- Closes one side of an outdoor robot's battery bay; one type for both sides, 400 a year.
- Coordinates: x from the bay's middle, z from the ground, y outward from the robot's centre line, in mm.
- Fixing face: steel lip at y 229, M4 nuts at x ±134, z 138.
- Bay walls at x ±143: their edges curve through (y 228, z 146), (247.5, 193) and (255, 250).
- Guard above: inner face at y 259, lower edge at z 253 between x ±149, rising to 302 at ±162. Behind it a frame plate, from y 256 to 259, fills x ±134 above z 270; beyond x ±134 it starts at z 302.
- The guard stays on when the cover is taken off for a battery change.
- Battery handle reaches y 222; steered tyres reach x ±168.
- A 2.4 GHz antenna sits behind one cover.
- Sun, rain, -20 to 50 °C.

The antenna rules out metal, and sunlight favours ASA, which keeps its colour without paint. At 400 a year a vacuum-forming tool is far cheaper than an injection mould. The tool has the cover's inner face, since that is the side that must fit the bay.

The 3 mm skin follows the walls' curve with 0.6 mm to spare. Its upper edge ends at 262 mm in the middle, under the frame plate. On each side an ear from x = 138 to 165 mm rises to 301 mm and tucks behind the guard with 0.5 mm of play. So two screws at the foot are enough, and the cover slides down to come off.

A trapezoid recess stiffens the broad face. Its floor is level with the foot, 7 mm clear of the battery's handle inside, and its walls slope by 20° so that the sheet draws evenly and releases. The edges round its floor and its rim, and the bend above the foot, have a radius of 3 mm on the inside of the bend and 6 mm on the outside, since a 3 mm sheet can't follow a sharp edge without thinning there. The 5.5 mm screw holes allow for trimming error and heat.

The model, in CadQuery:

```python
"""Bay cover."""

from math import cos, hypot, radians, tan
import cadquery as cq

DECK_Y = 256
CLEAR = {3: 3.4, 4: 4.5, 5: 5.5, 6: 6.6, 8: 9}
PLATE_T = 3
BAY_Y = 229
GUARD_Y = DECK_Y + PLATE_T
BAY_COVER_T = 3
BAY_CURVE = [(232, 145), (251, 192), (GUARD_Y - 0.5, 250)]  # outer face: y, z
BAY_COVER_OUTLINE = [(138, 262, 5), (138, 301, 0), (165, 301, 0), (165, 265, 100), (154, 190, 100), (143, 145, 0), (143, 132, 3)]
BAY_RECESS = (78, 53, 216, 12, 20)  # half widths below and above where y is 241, top and corner radius where y is 254, draft
BAY_SCREW = (134, 138)
BAY_BEND_R = 3  # on the inside of each bend round the recess; the outside has the sheet's thickness more


def both_sides(half):
    """A whole outline from its half on the +x side."""
    return half + [(-p[0], *p[1:]) for p in reversed(half)]


def outline(points, z=0):
    """A wire at height z through corners (x, y) or (x, y, radius)."""
    wire = cq.Wire.makePolygon([cq.Vector(p[0], p[1], z) for p in points], close=True)
    face = cq.Face.makeFromWires(wire)
    for x, y, *r in points:
        if r and r[0]:
            corner = min(face.Vertices(), key=lambda v: hypot(v.X - x, v.Y - y))
            face = face.fillet2D(r[0], [corner])
    return face.outerWire()


def bay_section(inset, length, top, bottom):
    """Everything inboard of the bay cover's outer face moved in by inset, length long and centred."""
    (y0, z0), (y1, z1), (y2, z2) = BAY_CURVE
    return (
        cq.Workplane("ZY", origin=(length / 2, 0, 0))
        .moveTo(0, bottom)
        .lineTo(y0 - inset, bottom)
        .lineTo(y0 - inset, z0 + inset / 4)
        .threePointArc((y1 - inset * 0.96, z1 + inset / 4), (y2 - inset, z2))
        .lineTo(y2 - inset, top)
        .lineTo(0, top)
        .close()
        .extrude(length)
    )


def bay_recess(grown):
    """The trapezoid recess in the bay cover, or that much larger all round. x along the robot, y the height, z outward."""
    below, above, top, r, draft = BAY_RECESS
    floor, foot, depth = BAY_CURVE[0][0] - grown, BAY_CURVE[0][1] - 30, 40
    slope = (below - above) / (top - BAY_CURVE[0][1])

    def ring(z):
        out = (z - 254) * tan(radians(draft)) + grown / cos(radians(draft))
        wide = out * hypot(1, slope) + 5
        return outline(both_sides([(above + wide - out * slope, top + out, r + out), (above + wide + (top - foot) * slope, foot)]), z)

    return cq.Workplane(obj=cq.Solid.makeLoft([ring(floor), ring(floor + depth)], True))


def bay_form(inset, length, top, bottom):
    """The solid behind the bay cover's outer (inset 0) or inner face."""
    form = bay_section(inset, length, top, bottom).cut(bay_recess(inset))
    # the rim first, then the floor, whose fillet runs on into the bend above the foot
    for y, r in ((BAY_CURVE[2][0], BAY_BEND_R + BAY_COVER_T - inset), (BAY_CURVE[0][0], BAY_BEND_R + inset)):
        form = form.edges(cq.selectors.NearestToPointSelector((0, BAY_RECESS[2], y))).fillet(r)
    return form


blank = cq.Workplane("XY").add(outline(both_sides(BAY_COVER_OUTLINE))).toPending().extrude(300)

screw_holes = (
    cq.Workplane("XY", origin=(0, 0, BAY_Y - 10))
    .pushPoints([(s * BAY_SCREW[0], BAY_SCREW[1]) for s in (-1, 1)])
    .circle(CLEAR[4] / 2 + 0.5)
    .extrude(20)
)

cover = (
    bay_form(0, 400, 310, 125)
    .cut(bay_form(BAY_COVER_T, 420, 320, 120))
    .intersect(blank)
    .cut(screw_holes)
)

result = cover
```
